In each of a toy drone's four rotor drives, a small motor turns a nylon crown gear through this pinion. That makes 400,000 a year. Positions are measured from the rotor axis, along the motor's shaft.

- Crown gear: 40 teeth, module 0.3, 20° pressure angle; its teeth lie between 5.8 and 7.0 mm.
- Reduction: 4.44 to 1.
- Motor: front face at 9.45 mm; knurled 0.8 mm shaft, 4.2 mm long, pointing at the rotor axis.
- Crown tooth tips stand 1.11 mm from the shaft's centre and the roots 1.83 mm. In flight, thrust lifts the crown gear 0.2 mm away.
- Torque up to 1.47 mN·m, speed up to 35,600 rpm.
- No lubricant.

A reduction of 4.44 against 40 teeth fixes nine teeth, which is few. I shift the profile outward by 0.35 module to thicken the teeth at their roots. The tip radius becomes 1.74 mm, so 0.63 mm of tooth overlaps the crown's at rest and 0.43 mm remains when thrust lifts the gear.

The tooth force is small: 1.47 mN·m / 1.35 mm = 1.1 N. Acetal bears that and runs dry against nylon. Injection moulding forms teeth and bore together in one mould half, so they stay concentric.

The bore is 0.78 mm for a 0.8 mm shaft, a press fit whose grip comes from the knurl. Between bore and tooth root 0.66 mm of plastic remains. The pinion is 2.9 mm long. Pressed on to just short of the shaft's end, it spans 5.3 to 8.2 mm from the rotor axis and covers the crown's teeth with room at both ends.

The part in OpenSCAD (millimetres):

```openscad
// Pinion.
// Along z, with a gap between two teeth on +y. The end at z = 0, where the bore is chamfered,
// faces the motor, 8.2 mm from the rotor axis; +z points to that axis.

$fn = 96;
eps = 0.01;

PRESS = 0.02;  // interference of plain metal in plastic; the knurl on it bridges the moulding's scatter
MOTOR_SHAFT_D = 0.8;
MODULE = 0.3;
PINION_TEETH = 9;
PRESSURE_ANGLE = 20;
SHIFT = 0.35;
ADDENDUM = 0.95;  // of the pinion, in modules
DEDENDUM = 1.35;
PINION_L = 2.9;
FLANK_STEPS = 16;

pitch = MODULE * PINION_TEETH / 2;
root = pitch - (DEDENDUM - SHIFT) * MODULE;
base = pitch * cos(PRESSURE_ANGLE);
tip = pitch + (ADDENDUM + SHIFT) * MODULE;

function polar(r, angle) = r * [cos(angle), sin(angle)];

// Involute function, in degrees.
function involute(angle) = tan(angle) * 180 / PI - angle;

// Half the angle that a pinion tooth spans at radius r.
function half_tooth(r) =
    (90 + 2 * SHIFT * tan(PRESSURE_ANGLE) * 180 / PI) / PINION_TEETH
    + involute(PRESSURE_ANGLE) - involute(acos(min(1, base / r)));

// Points on the arc from a through b to c, for arcs of less than half a turn.
function arc(a, b, c) =
    let (
        u = b - a,
        v = c - a,
        uu = u * u,
        vv = v * v,
        centre = a + [v.y * uu - u.y * vv, u.x * vv - v.x * uu] / (2 * cross(u, v)),
        from = a - centre,
        to = c - centre,
        start = atan2(from.y, from.x),
        sweep = atan2(cross(from, to), from * to)
    )
    [for (i = [0:FLANK_STEPS]) centre + polar(norm(from), start + sweep * i / FLANK_STEPS)];

// One side of a tooth, from root to tip.
function flank(way, at) =
    let (p = [for (r = [root, base, (base + tip) / 2, tip]) polar(r, at + way * half_tooth(r))])
    concat([p[0]], arc(p[1], p[2], p[3]));

function reverse(points) = [for (i = [len(points) - 1:-1:0]) points[i]];

module teeth() {
    polygon([
        for (k = [0:PINION_TEETH - 1])
            let (middle = 90 + (k + 0.5) * 360 / PINION_TEETH)
            each concat(flank(-1, middle), reverse(flank(1, middle)))
    ]);
}

// A cored hole with a chamfered mouth at z = 0.
module bore(d, length, mouth = 0.2) {
    rotate_extrude()
        polygon([
            [0, -eps],
            [d / 2 + mouth + eps, -eps],
            [d / 2, mouth],
            [d / 2, length + eps],
            [0, length + eps]
        ]);
}

module pinion() {
    difference() {
        linear_extrude(PINION_L) teeth();
        bore(MOTOR_SHAFT_D - PRESS, PINION_L, 0.1);
    }
}

pinion();
```
